- Latches a hinged cover by itself when the cover is pushed shut, opens by finger from outside, and takes a padlock with an 8 mm shackle.
- Datum: the axis of an 8 mm pivot pin on the box's side wall. A second 8 mm pin stands 20 mm behind it, level.
- The shut cover's face is 26 mm in front of the axis. The latch passes through an upright slot in the cover, 6.7 mm wide, from 3.5 to 33 mm above the axis.
- A tension spring, 36 mm between its pegs, pulls from a wall peg 18.6 mm in front of the axis and 52.2 mm above it. The latch carries the other peg, which has a 3 mm tail.
- 100 N at the cover's edge, 400 mm from its hinge, puts 100 × 400 / 390 = 103 N on the latch.
- Quantity: 400 a year.

A flat plate does all of this: 2 mm S355, laser cut and painted.

The hook stands 0.7 mm in front of the cover and overlaps the slot's lower edge by 5 mm. It is level with the pivot, so pulling on the cover doesn't lift it. The neck behind it is 18.5 mm high and sees 103 × 12.8 / 114 + 103 / 37 = 14 MPa.

The nose slopes at 30°, so the closing cover pushes it up. A slot round the second pin allows 13° of swing, which lifts the hook 1 mm clear of the cover's edge. The spring's peg sits 22 mm above the pivot; from there the spring has a 12.8 mm lever to press the hook down.

The padlock's 9 mm hole lies 13 mm in front of the cover. An 8 mm shackle through it can't pass the 6.7 mm slot, so the cover stays on.

CAD program (FreeCAD, mm):

```python
"""Hasp."""

import FreeCAD as App
import Part
from FreeCAD import Vector

PIN = 8
PIN_HOLE = 8.3
SLOT_END = (PIN_HOLE - PIN) / 2
PEG_TAIL = 3
WALL = 2
HASP_Y = 26
HASP_SWING = 13
HASP_PEG = Vector(1, 22, 0)
HASP_STOP = Vector(20, 0, 0)


def slot(a, b, width=PIN_HOLE):
    along = (b - a).normalize() * (width / 2)
    side = Vector(-along.y, along.x, 0)
    outline = Part.Wire([
        Part.Arc(a + side, a - along, a - side).toShape(),
        Part.makeLine(a - side, b - side),
        Part.Arc(b - side, b + along, b + side).toShape(),
        Part.makeLine(b + side, a + side),
    ])
    return Part.Face(outline).extrude(Vector(0, 0, WALL))


nose = -HASP_Y - 0.7
# the pivot is in line with the hook, so a pull on the cover doesn't lift it
points = [(30, -10), (30, 14), (9, 19), (9, 28), (-6, 28), (-12, 23), (-44, 23), (-59, 16),
          (nose - 2, -1.5), (nose, -1.5), (nose, 4.5), (-20, 4.5), (-12, -10)]
outline = Part.makePolygon([Vector(x, y, 0) for x, y in points + points[:1]])
plate = Part.Face(outline).extrude(Vector(0, 0, WALL))

upright = [e for e in plate.Edges if e.BoundBox.ZLength > WALL / 2]
corners = sorted(upright, key=lambda e: e.CenterOfMass.x)
plate = plate.makeFillet(4, corners[:2] + corners[-2:])

swung_stop = App.Rotation(Vector(0, 0, 1), HASP_SWING).multVec(HASP_STOP)
result = plate.cut([
    Part.makeCylinder(4.5, WALL, Vector(-39, 14, 0)),  # keyhole for a padlock
    slot(Vector(-39, 14, 0), Vector(-32, 14, 0), 4),
    slot(HASP_STOP + Vector(0, SLOT_END, 0), swung_stop - Vector(0, SLOT_END, 0)),
    Part.makeCylinder(PIN_HOLE / 2, WALL),
    Part.makeCylinder((PEG_TAIL + 0.1) / 2, WALL, HASP_PEG),
])

Part.show(result)
```
